A long tube shaft inside a robot's mast turns the print nozzle. It needs a machined end at the bottom, for a bearing and pulley, and one at the top, for a gearbox. One part should serve both. Sizes are from the bearing's inboard face, outward:
- The tube is 30 mm outside and 24 mm inside. The part is welded to it.
- The bearing has a 25 mm bore and takes up 0 to 15 mm. A loose spacer follows, from 15 to 30 mm.
- The pulley has a 16 mm bore, from 30 to 62 mm, and a 5 mm key centred at 45 mm. An M5 end screw and washer must clamp pulley, spacer and bearing together.
- The gearbox has a 16 mm hollow shaft for the same key. The part slides in it endways.
- Torque is 12 N m, with peaks of 18 N m. The pulley has 24 teeth of 5 mm pitch, and its belt pulls sideways at 46 mm.
- Twelve a year.

I turn it from S355 bar, which welds well to the tube. A spigot 30 mm long and 23.7 mm in diameter centres it in the tube. Next comes a collar of 30 mm, flush with the tube's outside, which takes the weld and forms the bearing's shoulder.

The 25 mm seat ends at 29.5 mm, half a millimetre inside the spacer. The 16 mm end stops at 61 mm, 1 mm inside the pulley. So the end screw really clamps the stack and never bottoms on the shaft. Undo it, and everything slides off without a puller.

At 18 N m the key carries 2.3 kN. On 17 mm of flat side and 2 mm of height in the hub, that is 66 MPa. Torsion in the 16 mm end is about 22 MPa before the keyseat. The belt bends this end harder than it twists it. At 18 N m and a pitch radius of 19.1 mm it pulls with 0.94 kN, or say 1.4 kN with its pretension. The step to 25 mm lies 16.5 mm from the belt's middle, so it bears 23 N m, or 57 MPa. Doubled for the sharp corner, that is about 115 MPa, and turned S355 bears some 170 MPa in rotating bending. The M5 thread at the tip is 12 mm deep. In the gearbox it stays unused.

The part in CadQuery (millimetres):

```python
"""Shaft stub. z = 0 is the bearing's inboard face, and outward is -z."""

import cadquery as cq

# (diameter, z) from the lower end up
STUB = [(15, -61), (15.98, -60.5), (15.98, -29.5), (24, -29.5), (24.98, -28.5), (24.98, 0), (30, 0), (30, 10), (23.7, 10), (23.7, 39), (22, 40)]
STUB_KEY = dict(shaft=16, w=5, h=5, length=22, depth=3)  # DIN 6885 A
PULLEY_KEY_Z = -45
COARSE = {3: 0.5, 4: 0.7, 5: 0.8, 6: 1, 8: 1.25, 10: 1.5, 12: 1.75, 14: 2, 20: 2.5}


def revolved(profile, z=0):
    """A closed profile of (diameter, z) about the Z axis, starting from a height z."""
    return (
        cq.Workplane("XZ", origin=(0, 0, z))
        .polyline([(d / 2, h) for d, h in profile])
        .close()
        .revolve(360, (0, 0), (0, 1))
    )


def blind_tap(d, depth, z):
    """A tapped hole going up from z; the core hole runs three pitches further and ends in the drill's point."""
    core, floor = d - COARSE[d], depth + 3 * COARSE[d]
    return revolved([(0, 0), (d, 0), (d, depth), (core, depth), (core, floor), (0, floor + 0.3 * core)], z)


def key_shape(shaft, w, h, length, depth, z):
    """A parallel key, or its seat, on the +X side of a shaft along Z."""
    return (
        cq.Workplane("YZ", origin=(shaft / 2 - depth, 0, z))
        .slot2D(length, w, 90)
        .extrude(h)
    )


def make_shaft_stub():
    return (
        revolved(STUB + [(0, STUB[-1][1]), (0, STUB[0][1])])
        .cut(key_shape(**STUB_KEY, z=PULLEY_KEY_Z))
        .cut(blind_tap(5, 12, STUB[0][1]))
    )


result = make_shaft_stub()
```
